A wheeled machine of up to 300 kg rolls on castors and stands on screw feet. Under each corner of its welded tube frame, one part must carry both a castor and a foot.

Datum: the foot's axis, x toward the machine's middle, y toward mid-depth.
- Side rail above: 38.1 mm square steel tube along y, covering x -19.8 to 18.3.
- Cross rail above, from x = 18.3 inward: covers y -33.8 to 4.3 at the front corners, -22.8 to 15.3 at the rear.
- Foot: M16 weld nut at (0, 0), with an 18.8 mm pilot.
- Castor: 84 x 64 mm plate centred at (134, 40), four M6 screws on 64 x 44 mm, 3 mm under their heads. The wheel trails 30 mm from its swivel.
- Load: 1.5 kN on one castor, when the machine rocks on two.
- Both hands are needed, 400 pieces a year in all.

The castor hangs beside the cross rail, so the plate works in bending. At a front corner the wheel can stand 40 + 30 - 4.3 = 66 mm past the rail's edge, which gives 1.5 kN × 66 mm = 99 N m. Across the plate's 201 mm width, less the nut's hole, 6.35 mm of S235 sees about 80 MPa.

That thickness also gives M6 six turns of thread, so the castors need no nuts. The outline is laser cut, 201 x 100 mm with 5 mm corners, and reaches 8 mm past the castor's plate. Its outer edge stops 3 mm inside the side rail's face, which leaves a ledge for the weld.

The nut's pilot drops into a 19 mm hole. All holes go straight through, so the plate turned over serves the other hand, and one part number covers all four corners.

At the rear corners the cross rail's edge, at y = 15.3, reaches 0.3 mm over the rims of the two nearest M6 holes. An unbroken weld along that edge would run into their threads, so the weld leaves out 10 mm to each side of both holes' axes. That keeps 126 of the edge's 166 mm, and the castor's load presses the plate against the rail there.

The model, in OpenSCAD:

```openscad
// Corner plate.

$fn = 96;

SKIN = 1.21;
THICK = 6.35;
WIDTH = 1400;
INSIDE = WIDTH / 2 - SKIN;
FOOT_X = 679;
WELD_NUT_HOLE = 19;
CASTOR_IN = [134, 40];
CASTOR_HOLES = [64, 44];
EPS = 0.01;

function corners(a, b, x = 0, y = 0) =
    [for (i = [-1, 1], j = [-1, 1]) [x + i * a / 2, y + j * b / 2]];

module rectangle(x0, x1, y0, y1, r = 0) {
    offset(r = r)
        offset(delta = -r)
            translate([x0, y0])
                square([x1 - x0, y1 - y0]);
}

// Holes down from the height top.
module through(d, spots, top) {
    for (p = spots)
        translate([p[0], p[1], -EPS])
            cylinder(d = d, h = top + 2 * EPS);
}

// Carries a castor and a foot; x runs inward from the foot. Turned over, it serves the other hand.
module corner_plate() {
    inward = CASTOR_IN[0];
    back = CASTOR_IN[1];
    difference() {
        linear_extrude(height = THICK)
            rectangle(FOOT_X - INSIDE + 3, inward + 50, -20, back + 40, 5);
        through(WELD_NUT_HOLE, [[0, 0]], THICK);
        through(6, corners(CASTOR_HOLES[0], CASTOR_HOLES[1], inward, back), THICK);  // M6; at the rear, the cross rail's weld leaves out 10 to each side of the near two
    }
}

corner_plate();
```
